- Insulates the wire from the iron in one slot of a motor stator; the stator has twelve slots.
- Slot, measured from the motor's axis: two 7 mm teeth 30° apart, with parallel flanks. The undersides of their lips are at 29 mm, the flat bottom is 36.4 mm out, corner radius 0.5 mm. The opening between the lips is 2.5 mm and must stay free for a winding needle.
- Stack length: 35 mm. Plastic end insulators lie on both ends and leave room for the liner to stand out.
- Wire of 0.49 mm is laid under tension straight onto this part.
- Electrical: 181 V supply, 1.5 kV flash test, at least 2.4 mm along the surface from wire to iron at the stack's ends. Another part covers the slot's mouth after winding.
- Winding temperature about 110 °C; varnished afterwards.
- Needed: 144,000 a year.

Every bit of liner thickness is lost to copper, so I use a thin film: 0.25 mm PET. It is tough enough for the needle's wire, far above the flash test, and suits 110 °C. At 144,000 a year it is cut on a steel-rule die and folded hot.

One piece covers the whole slot wall, because a seam would be a short way to the iron. Four folds take it from one tooth's lip down the flank, across the flat bottom and up to the other lip. It ends at the lips' edges, which leaves the 2.5 mm opening free.

The film stands 2.4 mm out of the stack at each end, so the surface path from wire to iron is long enough there. That makes it 39.8 mm long. The folds follow the slot's 0.5 mm corners, so the liner lies flat against the iron and the wire doesn't have to push it there.

CAD program (CadQuery, mm):

```python
"""Slot liner."""

import math
import cadquery as cq

TEETH = 12
STATOR_D = 82
LAMINATION_T, LAMINATIONS = 0.35, 100
STACK_L = LAMINATION_T * LAMINATIONS
TOOTH_W, TIP_X, YOKE_T, SLOT_OPENING, SLOT_R = 7, 29, 4.6, 2.5, 0.5
SLOT_BOTTOM = STATOR_D / 2 - YOKE_T  # flat from tooth to tooth
SLOT_ANGLE = 180 / TEETH  # from a tooth's middle to a slot's
FILM_T = 0.25
LINER_OUT = 2.4


def lean(height, angle):
    """How far a line at this angle shifts sideways over a height."""
    return height * math.tan(math.radians(angle))


SLOT_COS = math.cos(math.radians(SLOT_ANGLE))


def turned(point, angle):
    x, y = point
    c, s = math.cos(math.radians(angle)), math.sin(math.radians(angle))
    return (x * c - y * s, x * s + y * c)


def lane_y(x, width):
    """How far from a tooth's middle, at x, the edge of a lane lies that runs down the middle of the slot."""
    return lean(x, SLOT_ANGLE) - width / 2 / SLOT_COS


def bottom_x(y, less=0):
    """How far along a tooth, at y from its middle, the slot's bottom lies, or a face so much short of it."""
    return (SLOT_BOTTOM - less) / SLOT_COS - lean(y, SLOT_ANGLE)


def round_slot(flank):
    """Points on a tooth's flank down to the bottom of the slot, and their mirror images on the next tooth; the slot lies along +x."""
    side = [turned(point, -SLOT_ANGLE) for point in flank]
    return [*side, *[(x, -y) for x, y in side[::-1]]]


LIP_Y = lane_y(TIP_X, SLOT_OPENING)


def slot_liner_face(less):
    """A face of the film, so far off the iron: over both teeth's lips and flanks, and the whole yoke between them."""
    tip, flank = TIP_X + less, TOOTH_W / 2 + less
    return round_slot([(tip, LIP_Y), (tip, flank), (bottom_x(flank, less), flank)])


def folds(face):
    """Picks the upright edges at the corners of a face of the film, without its two ends."""
    corners = [cq.Vector(x, y, 0) for x, y in face[1:-1]]
    return lambda edge: any((edge.Center() - corner).Length < 0.001 for corner in corners)


outside, inside = slot_liner_face(0), slot_liner_face(FILM_T)
out = LINER_OUT

film = (
    cq.Workplane("XY")
    .polyline([*outside, *inside[::-1]])
    .close()
    .extrude(STACK_L / 2 + out, both=True)
)
film = film.edges("|Z").filter(folds(inside)).fillet(SLOT_R - FILM_T)
film = film.edges("|Z").filter(folds(outside)).fillet(SLOT_R)

result = film
```
